A survey boat's keel strut slides up and down at 15 mm/s through a well that is open to the sea, and this part closes the top of the well against splashes. The strut is an extruded aluminium foil section, 330 mm long and 80 mm thick, with a nose radius of 20 mm and a tail radius of 5.5 mm; it can wander 0.8 mm to any side. It is smooth but for a 30 mm hole in its port flank, which crosses this part about 480 mm up the stroke. It passes a platform through an opening 5 mm larger all round. Below the platform the well measures 420 x 160 mm inside, and the upper guide begins 28 mm down. Still water stands some 400 mm lower. The strut is passed in from below before its head is fitted. Ten a year.

Splash, not standing water, has to be stopped, so a simple lip is enough. I cut a closed ring from 5 mm EPDM sheet, which bears salt water, and glue it under the platform. The strut's head isn't on yet when the strut comes through, so the ring needs no split.

The inner edge is 0.5 smaller than the strut all round. An extrusion of this size can stray from its drawing by more than that, and a ring cut to the drawing would miss the strut in places. The program draws the nominal section, but each ring is cut for its own strut: a slice sawn from the same length of extrusion is scanned, and the inner edge is cut by water jet 0.5 inside its outline. It wipes the flanks as the keel rises. The free lip is about as thick as it is wide, so it is squeezed more than bent: with rubber of 4 MPa, 0.5 / 5.5 x 4 x 5 x 700 = 1,270 N round a centred strut, and at a friction of 0.5 some 600 N of drag. With the strut hard over, one flank squeezes the lip by 0.5 + 0.8 = 1.3 and the other leaves it: 1.3 / 5.5 x 4 x 5 x 350 = 1,650 N, and some 800 N of drag, which the lift has to overcome besides the keel's weight. The hole in the port flank crosses the lip in about 2 s; its edge must be rounded, or it nicks the rubber. The outer edge lies 17 outside the strut: 12 of that is glued to the platform, and about 5 is free across the opening. The ring is 364 x 114 and stays clear of the well's walls and the guide.

With the strut hard over to one side, the other side opens by 0.8 - 0.5 = 0.3. I accept that slit. A tighter lip would close it, but would drag and wear still more over the whole stroke.

CAD program (FreeCAD, mm):

```python
"""Strut wiper. x runs aft from the boat's bow tip, so the strut's nose lies at STRUT_X; z runs up from the ring's underside."""

import math
import FreeCAD as App
import Part
from FreeCAD import Vector

STRUT = (330, 80, 20, 5.5)
STRUT_X = 3565
WIPER, WIPER_GRIP = (17, 5), 0.5  # the skirt that closes the well's top: width and sheet


def root(error, low, high):
    """Where error changes its sign between low and high."""
    rising = error(high) > error(low)
    for _ in range(40):
        middle = (low + high) / 2
        low, high = (low, middle) if (error(middle) > 0) == rising else (middle, high)
    return (low + high) / 2


def port(point):
    return Vector(point.x, -point.y, point.z)


def foil_flank(chord, thickness, nose, tail):
    """Centre and radius of the arc that forms the starboard flank of a foil, between its round nose and tail."""

    def centre(radius):
        span = chord - tail - nose
        along = ((radius - nose) ** 2 - (radius - tail) ** 2 + span**2) / (2 * span)
        return Vector(nose + along, -math.sqrt((radius - nose) ** 2 - along**2), 0)

    radius = root(lambda r: r + centre(r).y - thickness / 2, chord * 0.7, chord * 10)
    return centre(radius), radius


def foil(chord, thickness, nose, tail, grow=0):
    """A foil section with its leading edge at the origin, grown all round by grow."""
    centre, radius = foil_flank(chord, thickness, nose, tail)
    fore, aft = (centre + (Vector(x, 0, 0) - centre).normalize() * (radius + grow) for x in (nose, chord - tail))
    crest = centre + ((fore + aft) * 0.5 - centre).normalize() * (radius + grow)
    arcs = [
        (fore, Vector(-grow, 0, 0), port(fore)),
        (port(fore), port(crest), port(aft)),
        (port(aft), Vector(chord + grow, 0, 0), aft),
        (aft, crest, fore),
    ]
    return Part.Face(Part.Wire([Part.Arc(*arc).toShape() for arc in arcs]))


def strut_section(grow=0):
    return foil(*STRUT, grow).translated(Vector(STRUT_X, 0, 0))


up = Vector(0, 0, WIPER[1])
wiper = strut_section(WIPER[0]).extrude(up)
wiper = wiper.cut(strut_section(-WIPER_GRIP).extrude(up))  # nominal; each ring is cut so far inside the scanned outline of its own strut

result = wiper
Part.show(result)
```
